Design the upper half of a one-piece wing for a sea-recovered jet target, 60 a year; it is joined on the flat chord plane to a lower half 1,720 mm across, 525 mm in chord at the centre and 325 at the ends, 73 further aft, and each side lifts 5 kN centred 405 mm out. Measured aft from the centre's leading edge, M8 bolts pass at 123 and 253, on the centreline and 90 mm each side; 6 mm dowels sit at 188, 55 mm each side; and a 30 mm wide lifting beam rests 19 mm above the plane to 278. Aileron rods in 12 mm bushes lie in the plane at 338, with ailerons outboard of 590 mm; servos need the space behind 318 within 88 mm of the centre, and the body that behind 349 within 149 mm. The port tip cap's M5 screws enter at 150 and 251, 5 mm up.

Lift must cross the body without a joint, so the shell runs from end to end in one piece of 6061-T6 plate. Milling needs no mould at this volume and cuts the aerofoil, seats and pockets from one program.

The section is about 9% thick. Twenty-four pockets leave skins of at least 2.5 mm, ribs of 6 mm and spar webs of 5 to 6 mm, whose flat edges are the bonding faces. Corners of 9 mm radius let a stout cutter clear them.

The pockets start 115 mm from the centre, so the bolts, dowels and beam bear on solid metal, with flats cut for the beam and washers. At that start the moment is about 1.5 kN m. Two skins 280 mm wide and 36 mm apart carry it at 1.5 kN m ÷ (280 × 2.5 × 36 mm) = 60 MPa, against 240 at yield.

Half-round grooves take the bushes. The rear is cut away for the servos, body and ailerons.

The part in FreeCAD (millimetres):

```python
"""Upper wing shell. The chord plane is z = 0, and y = -station.

Stations count aft from the aircraft's nose; the centre's leading edge is at station 1937.
"""

import math
import FreeCAD as App
import Part
from FreeCAD import Vector

PLAY = 0.2
CLEARANCE = {2.5: 2.9, 3: 3.4, 4: 4.5, 5: 5.5, 6: 6.6, 8: 9}  # ISO 273, medium
PITCH = {2.5: 0.45, 3: 0.5, 4: 0.7, 5: 0.8, 6: 1, 8: 1.25, 10: 1, 12: 1.75, 14: 1.5, 24: 1.5}
BAY_BULKHEAD = 2289
SADDLES = (2060, 2190)
SECTION = [(0, 0), (0, 0.36), (0.12, 0.58), (0.42, 0.62), (0.72, 0.40)]  # Bezier poles of a symmetric section
WING_X1 = 860
WING_LEAD0, WING_LEAD1 = 1937, 2010
WING_TRAIL0, WING_TRAIL1 = 2462, 2335
WING_THICKNESS, WING_EDGE = 0.09, 0.006  # thickness and trailing edge over the chord
WING_SKIN, CUTTER_CORNER = 2.5, 5.5
WING_BAYS = [(115, 286), (292, 468), (474, 650), (656, 830)]
WING_CELLS, WING_CELL_END, CELL_CORNER = [(0.09, 0.3), (0.32, 0.64), (0.66, 1)], 2256, 9
WING_BOLT_X, WING_PAD, SPOT_FACE = 90, 19, 22
WING_NOTCH, ROOT_X = (88, 2255), 149
WING_DOWEL, DOWEL_LENGTH = (55, 2125), 40  # reamed through both shells
TIP_SCREWS = (2087, 2188)
TIP_SCREW_DROP = 5
AILERON_HINGE = 2275
AILERON_ROOT = 590
AILERON_GAP = 2
BUSH_D = 12
BEAM_SIZE = (30, 45)
SIDES = (1, -1)


def tapped(place, out, d, depth):
    """A blind tapped hole, with the tap drill running on below the thread."""
    thread = Part.makeCylinder(d / 2, depth + 2, place - out * depth, out)
    return [thread, drilled(place, out, d - PITCH[d], depth + 4 * PITCH[d])]


def drilled(place, out, d, depth):
    """A blind hole that ends in the drill's point."""
    point = 0.3 * d
    hole = Part.makeCylinder(d / 2, depth + 2, place - out * depth, out)
    return hole.fuse(Part.makeCone(0, d / 2, point, place - out * (depth + point), out))


def edges_at(x):
    share = x / WING_X1
    return WING_LEAD0 + share * (WING_LEAD1 - WING_LEAD0), WING_TRAIL0 + share * (WING_TRAIL1 - WING_TRAIL0)


def poles():
    return [(along, high * WING_THICKNESS) for along, high in SECTION] + [(1, WING_EDGE / 2)]


def section_point(t):
    return [sum(math.comb(5, k) * t**k * (1 - t) ** (5 - k) * pole[i] for k, pole in enumerate(poles())) for i in (0, 1)]


def half_thickness(x, station):
    lead, trail = edges_at(x)
    low, high = 0, 1
    for _ in range(40):
        t = (low + high) / 2
        low, high = (t, high) if lead + section_point(t)[0] * (trail - lead) < station else (low, t)
    return section_point(low)[1] * (trail - lead)


def aerofoil(x):
    """The upper side of the section at x, closed along the chord."""
    lead, trail = edges_at(abs(x))
    chord = trail - lead
    points = [Vector(x, -lead - along * chord, high * chord) for along, high in poles()]
    curve = Part.BezierCurve()
    curve.setPoles(points)
    corner = Vector(x, -trail, 0)
    return Part.Wire([curve.toShape(), Part.makeLine(points[-1], corner), Part.makeLine(corner, points[0])])


def hinge_gap(hinge, x):
    """The station at which the wing ends ahead of its control surface."""
    return hinge - half_thickness(x, hinge) - 1.5


WING_SLOT_END = BAY_BULKHEAD - 2
WING_BOLT_XY = [(x, -station) for station in SADDLES for x in (-WING_BOLT_X, WING_BOLT_X)]
BEAM_BOLT_XY = [(0, -station) for station in SADDLES]


def rounded_outline(corners, round_these, radius=CUTTER_CORNER):
    """A flat outline with the cutter's radius at the corners named."""
    points = [Vector(x, y, 0) for x, y in corners]
    runs = []
    for k, corner in enumerate(points):
        if k not in round_these:
            runs.append([corner])
            continue
        back = (points[k - 1] - corner).normalize()
        ahead = (points[(k + 1) % len(points)] - corner).normalize()
        half = back.getAngle(ahead) / 2
        reach = radius / math.tan(half)
        middle = corner + (back + ahead).normalize() * (radius / math.sin(half) - radius)
        runs.append([corner + back * reach, middle, corner + ahead * reach])
    edges = []
    for k, run in enumerate(runs):
        edges.append(Part.makeLine(runs[k - 1][-1], run[0]))
        if len(run) == 3:
            edges.append(Part.Arc(*run).toShape())
    return Part.Face(Part.Wire(edges))


def wing_cutouts():
    """The room for the body and the servos, and for the ailerons."""
    aft, x = -WING_TRAIL0 - 20, AILERON_ROOT - AILERON_GAP
    side = [(WING_NOTCH[0], -WING_NOTCH[1]), (WING_NOTCH[0], 1 - WING_SLOT_END), (ROOT_X, 1 - WING_SLOT_END), (ROOT_X, aft)]
    middle = rounded_outline([*side, *[(-a, b) for a, b in side[::-1]]], (0, 2, 5, 7))
    slot = [(x, -hinge_gap(AILERON_HINGE, x) + 1.5), (WING_X1 + 5, -hinge_gap(AILERON_HINGE, WING_X1)), (WING_X1 + 5, aft), (x, aft)]
    return [middle, *(rounded_outline([(hand * a, b) for a, b in slot], (0,)) for hand in SIDES)]


def wing_cells():
    """The pockets between the ribs and spars of the starboard side: corners and depth."""
    cells = []
    for bay in WING_BAYS:
        for front, rear in WING_CELLS:
            corners = [(x, edges_at(x)[0] * (1 - share) + WING_CELL_END * share) for x, share in zip((*bay, *bay[::-1]), (front, front, rear, rear))]
            depth = min(half_thickness(x, station) for x, station in corners) - WING_SKIN
            cells.append(([(x, -station) for x, station in corners], math.floor(2 * depth) / 2))
    return cells


def wing_seats():
    """Flats for the lifting beam and the washers above."""
    x = BEAM_SIZE[0] / 2 + PLAY
    front, rear = -WING_LEAD0 - 10, -WING_NOTCH[1] - 10
    beam = rounded_outline([(-x, rear), (x, rear), (x, front), (-x, front)], range(4))
    beam.translate(Vector(0, 0, WING_PAD))
    washers = [Part.makeCylinder(SPOT_FACE / 2, 10, Vector(x, y, WING_PAD)) for x, y in WING_BOLT_XY]
    return [beam.extrude(Vector(0, 0, 10)), *washers]


shell = Part.makeLoft([aerofoil(x) for x in (-WING_X1, 0, WING_X1)], True, True)
shell = shell.cut([face.translated(Vector(0, 0, -40)).extrude(Vector(0, 0, 80)) for face in wing_cutouts()])
shell = shell.cut([rounded_outline([(side * x, y) for x, y in corners], range(4), CELL_CORNER).extrude(Vector(0, 0, depth))
                   for corners, depth in wing_cells() for side in SIDES])
shell = shell.cut(Part.makeCylinder(BUSH_D / 2, 2 * AILERON_ROOT, Vector(-AILERON_ROOT, -AILERON_HINGE, 0), Vector(1, 0, 0)))
shell = shell.cut(wing_seats())

holes = [Part.makeCylinder(CLEARANCE[8] / 2, 60, Vector(x, y, -30)) for x, y in WING_BOLT_XY + BEAM_BOLT_XY]
for station in TIP_SCREWS:
    holes += tapped(Vector(-WING_X1, -station, TIP_SCREW_DROP), Vector(-1, 0, 0), 5, 14)
for side in SIDES:
    holes.append(Part.makeCylinder(6 / 2, DOWEL_LENGTH + 2, Vector(side * WING_DOWEL[0], -WING_DOWEL[1], -2)))
shell = shell.cut(holes)

result = shell.removeSplitter()
Part.show(result)
```
